A breaker's moving contact carries 160 A from a braid to a silver-alloy tip and leads the arc away as it opens. Its datum is the arm's pivot, with the contacts just touching. A 4 mm pin, fixed in the arm, turns in a crossbar whose axis is 13 mm behind. The crossbar's slot is 6.6 mm wide; it ends 7.5 mm behind the pivot, and its roof over the heel is 5 mm above. A spring 6 mm across presses down 11 mm ahead, with its foot 5 mm above the pivot. The braid is brazed on from below, 6.2 mm under the pivot, over 12 mm centred on it. The tip, 6 × 8 × 2 mm, is centred 33 mm ahead, and its contact face lies 8 mm below and bears about 13 N when shut. To open, the crossbar lifts the arm by 23° through 9 mm wide notches in steel arc plates. The notches end 40 mm ahead, and the top plate's upper face is 27 mm above the datum. 8,000 a year.

Low resistance decides the material: ETP copper, blanked from 6 mm strip. That thickness runs in the 6.6 mm slot and leaves 1.5 mm on each side in the arc plates' notches. At its narrowest between braid and tip the arm is 8.6 mm high, so it carries 160 / (8.6 × 6) = 3.1 A/mm². The tip's 13 N or so hardly stresses a bar this deep, so soft copper is strong enough.

The top edge is flat 5 mm above the pivot, where it takes the spring and, at the heel, meets the crossbar's roof. Underneath are two seats, one for the braid and one for the tip, each flat for brazing.

Beyond the tip, the end rises into a horn 8 mm above the pivot. With the arm 23° open, the horn stands level with the top plate, so the arc climbs it across all the plates. The eye is reamed to 3.97 mm, which holds the 4 mm pin by its press fit. Silver plating keeps the copper from oxidising.

The model, in FreeCAD:

```python
"""Contact arm. The arc climbs the horn, which stands level with the top plate when the pole is open."""

import FreeCAD as App
import Part
from FreeCAD import Vector

LEAD_T = 3
LINE_FLOOR = 10
LINE_TOP = LINE_FLOOR + LEAD_T
TIP_Y, FIXED_TIP, MOVING_TIP = 36, (10, 10, 2), (6, 8, 2)
CROSSBAR = (-10, 23)
ARM_PIVOT = 13
ARM_T = 6
ARM_H = 10
ARM_HORN = 13
ARM_PAD = 6.2
AXLE_SEAT = 3.97  # a 5/32 inch reamer, for a pressed pin

tip, half = TIP_Y - CROSSBAR[0] - ARM_PIVOT, ARM_H / 2
sole, heel, toe, horn = LINE_TOP + FIXED_TIP[2] + MOVING_TIP[2] - CROSSBAR[1], -6.5, MOVING_TIP[1] / 2, ARM_HORN - half

side = [(heel, half), (heel, -ARM_PAD), (8, -ARM_PAD), (tip - 9, 1.5 - half), (tip - toe, sole), (tip + toe, sole),
        (tip + toe + 1, horn), (tip - 1, horn), (tip - 5, half)]
profile = Part.makePolygon([Vector(-ARM_T / 2, y, z) for y, z in side + side[:1]])
arm = Part.Face(profile).extrude(Vector(ARM_T, 0, 0))

# edges across the arm, above the sole and forward of the heel
corners = [e for e in arm.Edges
           if abs(e.CenterOfMass.x) < 0.01 and e.CenterOfMass.z > sole + 0.1 and e.CenterOfMass.y > heel + 0.1]
arm = arm.makeFillet(3, corners)
arm = arm.cut(Part.makeCylinder(AXLE_SEAT / 2, ARM_T + 2, Vector(-ARM_T / 2 - 1, 0, 0), Vector(1, 0, 0)))

result = arm
Part.show(result)
```
